Rear plate of an exoskeleton's hip drive: it carries the motor's stator and both rotor bearings. Datum: the axis and the case's rear rim; "forward" is into the case.

- Rim: bore 83, outside 94, six M2.5 threads on 89 mm, from 30° every 60°.
- Stator: bore 40, 8 long, rear face 5.5 forward. Coils end 2.5 forward. Air gap 0.4.
- Bearings 10 × 19 × 5, from 0.5 to 5.5 and from 10.5 to 15.5 forward.
- Behind: a circuit board on three M2.5 screws, 25.5 from the axis at 60, 180 and 300°. Motor leads pass 24 from the axis at 90 and 270°.
- A cover's sealing skirt, 78 mm inside, presses on the rear face.

Peak torque is 2.2 N·m. The wearer carries the weight. 80 a year.

The air gap is 0.4 mm, so stator and bearings sit on one piece, turned from 7075-T6 bar. The stator is bonded to a 39.96 mm spigot against a shoulder. At peak the bond sees 2,200 / (2π × 20² × 8) = 0.11 MPa. Inside, a 5 mm web of 17 mm bore separates the two 18.99 mm bearing seats and gives each ring a shoulder. The seats are therefore cut from opposite ends, in two chuckings that must run true.

A pilot of 82.95 mm, 1 mm deep, centres the plate in the case, and the flange over the rim is 2 mm thick.

The rest is weight. Nine 7.5 mm holes run through the spigot and leave 1.5 mm walls. Six 17 mm windows open the flange; two of them pass the leads, and all stay inside the sealing skirt. The board's threads sit on the spokes between them, and the rim is scalloped between its screws.

The part in CadQuery (millimetres):

```python
"""Hip stator plate. z runs rearward from the drive's front mounting face: the case's rear rim lies at z = 42, and forward is -z."""

import math
import cadquery as cq

LIGHT_PRESS = 0.01
CASE_END = 42
BOND = 0.04
BALL_D = 19
BALL_W = 5
BALL_Z = (26.5, 36.5)
STATOR_Z = 32.5
COIL_H = 14
END_TURN = 1.5
PLATE_PILOT, DRIVE_END = 1, 44
DRIVER_SCREW_R = 25.5
COVER_ANGLES, PLATE_ANGLES = (90, 210, 330), (30, 150, 270)  # screws in the rear flange
SCALLOP_R, SCALLOP_EAR = 4.5, 4  # the flanges are cut away between their screws
LEAD_IN = 0.3

stator = 76
stack = 8
spigot = 40
window = 17

rotor = stator + 6
bore = rotor + 1
tube = bore + 3
bolt_r = tube / 2 + 1.5
flange = tube + 8
window_r = (spigot + bore) / 4 - 1
more = max(0, stack + 2 * END_TURN - COIL_H)  # a long stack moves the drive's rear outward
stator_z = STATOR_Z + more / 2
rear_ball = BALL_Z[1] + more
case_end = CASE_END + more
end = DRIVE_END + more


def polar(r, angle):
    return r * math.cos(math.radians(angle)), r * math.sin(math.radians(angle))


def circle_of(r, angles):
    return [polar(r, angle) for angle in angles]


def arc_slot(r, width, start, end, height):
    inner, outer, middle = r - width / 2, r + width / 2, (start + end) / 2
    (x0, y0), (x1, y1) = polar(r, start), polar(r, end)
    dx0, dy0 = polar(width / 2, start - 90)
    dx1, dy1 = polar(width / 2, end + 90)
    return (
        cq.Workplane("XY")
        .moveTo(*polar(inner, start))
        .threePointArc(polar(inner, middle), polar(inner, end))
        .threePointArc((x1 + dx1, y1 + dy1), polar(outer, end))
        .threePointArc(polar(outer, middle), polar(outer, start))
        .threePointArc((x0 + dx0, y0 + dy0), polar(inner, start))
        .close()
        .extrude(height)
    )


r, seat, pilot, face = (spigot - BOND) / 2, stator_z + stack / 2, (bore - 0.05) / 2, case_end - PLATE_PILOT
stator_plate_outside = [
    (r - LEAD_IN, BALL_Z[0]), (r, BALL_Z[0] + LEAD_IN), (r, seat), (r + 1, seat), (r + 1, face),
    (pilot, face), (pilot, case_end), (flange / 2, case_end), (flange / 2, end),
]

BALL_SEAT_R = (BALL_D - LIGHT_PRESS) / 2
DRIVER_SCREWS = circle_of(DRIVER_SCREW_R, (60, 180, 300))

web = BALL_D / 2 - 1
stator_plate_inside = [
    (BALL_SEAT_R + LEAD_IN, end), (BALL_SEAT_R, end - LEAD_IN), (BALL_SEAT_R, rear_ball), (web, rear_ball),
    (web, BALL_Z[0] + BALL_W), (BALL_SEAT_R, BALL_Z[0] + BALL_W),
    (BALL_SEAT_R, BALL_Z[0] + LEAD_IN), (BALL_SEAT_R + LEAD_IN, BALL_Z[0]),
]

plate = (
    cq.Workplane("XZ")
    .polyline(stator_plate_outside + stator_plate_inside)
    .close()
    .revolve(360, (0, 0, 0), (0, 1, 0))
)

# Cuts in the flange, down to the tube's diameter.
scallop_r = tube / 2 + 0.2 + SCALLOP_R
half = 30 - math.degrees((SCALLOP_EAR + SCALLOP_R) / scallop_r)
for angle in range(0, 360, 60):
    plate = plate.cut(arc_slot(scallop_r, 2 * SCALLOP_R, angle - half, angle + half, end))

result = (
    plate.faces(">Z").workplane(origin=(0, 0, end))
    .pushPoints(DRIVER_SCREWS).hole(2.5)
    .pushPoints(circle_of(bolt_r, COVER_ANGLES + PLATE_ANGLES)).hole(2.7)
    .pushPoints(circle_of(window_r, range(30, 360, 60))).hole(window)
    # a ring of holes lightens a thick spigot
    .pushPoints(circle_of((spigot + BALL_D) / 4, range(0, 360, 40))).hole(7.5)
)
```
